A lifting AGV stands on rockers that keep its drive wheels on the floor. This arm carries a rear caster and rests its front tip on a link above the wheel's axle. Sizes are in mm from the drive wheel's axis, x rearward, z up.
- Pivot: a welded boss, 36 across, at x 150, z 20, between cheeks 36 apart.
- Caster: a welded pad, 72 long, its top at z 26, centred at x 215. The load may stand 18 either side of that.
- Link: M8 shoulder screw at x 0, z 82.
- Stop tab: welded flat on the tip at z 93, 26 long, centred at x 0.
- The other arm, in the same plane, fills a radius of 48 and has a lug 26 wide up to z 68.
- The caster's wheels swivel within 56 of their axis, up to z -10.
- Loads: 1.9 kN down at the pivot, 1.3 kN up at the caster, 0.6 kN up at the tip. Swing 3 degrees.
- 600 a year.

The forces lie in one plane or close beside it, so a flat plate does the work: 12 mm S235, laser-cut, which also takes the welds for boss, pad and tab.

The outline follows the three load points and the obstacles. From the pivot the arm climbs over the other arm's boss to a tip 22 deep, whose underside at z 71 clears the lug by 3. The belly stops at z -7.4, 2.6 above the swivelling caster wheels. Behind the pivot the underside steps up to z 26, where the pad is welded.

The nose is the weakest place: 22 deep where it leaves the body, with 1.3 kN up to 59 away. That gives 1,300 x 59 / (12 x 22² / 6), about 80 MPa, a third of yield. The main corners are rounded at 12, and the step above the caster at 4. The pivot hole is 36.2, so that the boss drops in before welding. The link's hole is tapped M8.

The model, in build123d:

```python
"""Rear rocker arm. Drawn about the wheel's axis, y upward. Its tip reaches over the other arm's lug."""

from build123d import *

WHEEL_D = 150
ROCKER_T = 12
ROCKER_BOSS = 48
PIVOT_X = 150
PIVOT_Z = 95
BOSS_D = 36
LINK_Z = 132
LINK_L = 25
LINK_W = 22
STOP_TAB = (26, 28, 4)
BELLY_Z = 67.6
CASTER_X = 215
CASTER_H = 93
CASTER_PAD = (72, 76, 8)
AXLE_Z = WHEEL_D / 2
TIP_TOP = LINK_Z + LINK_L + LINK_W / 2


def holes(points, d):
    """Through holes along z."""
    with Locations(*points):
        Hole(d / 2)


def caster_nose(end):
    """A rocker's outline from above its pivot, round the nose that carries the caster, to its belly."""
    pad_top, nose, neck = CASTER_H + CASTER_PAD[2], CASTER_X + 28, CASTER_X - CASTER_PAD[0] / 2 - 5
    top = AXLE_Z + ROCKER_BOSS
    return [(end * x, z - AXLE_Z) for x, z in ((neck, top), (nose, top - 6), (nose, pad_top), (neck, pad_top), (neck, BELLY_Z))]


nose, top, tip = caster_nose(1), TIP_TOP - AXLE_Z, STOP_TAB[0] / 2
under, knee = top - LINK_W, (PIVOT_X - 25, BELLY_Z - AXLE_Z)
with BuildPart() as part:
    with BuildSketch() as outline:
        Polygon(*nose[::-1], (PIVOT_X - 10, ROCKER_BOSS), (2 * tip, top), (-tip, top), (-tip, under), (2 * tip, under), knee, align=None)
        fillet([outline.vertices().sort_by_distance((*p, 0))[0] for p in (nose[1], nose[4], knee, (2 * tip, under), (PIVOT_X - 10, ROCKER_BOSS))], 12)
        fillet([outline.vertices().sort_by_distance((*p, 0))[0] for p in (nose[3], (-tip, under))], 4)
    extrude(amount=ROCKER_T)
    holes([(PIVOT_X, PIVOT_Z - AXLE_Z)], BOSS_D + 0.2)
    holes([(0, LINK_Z + LINK_L - AXLE_Z)], 8)

result = part.part
```
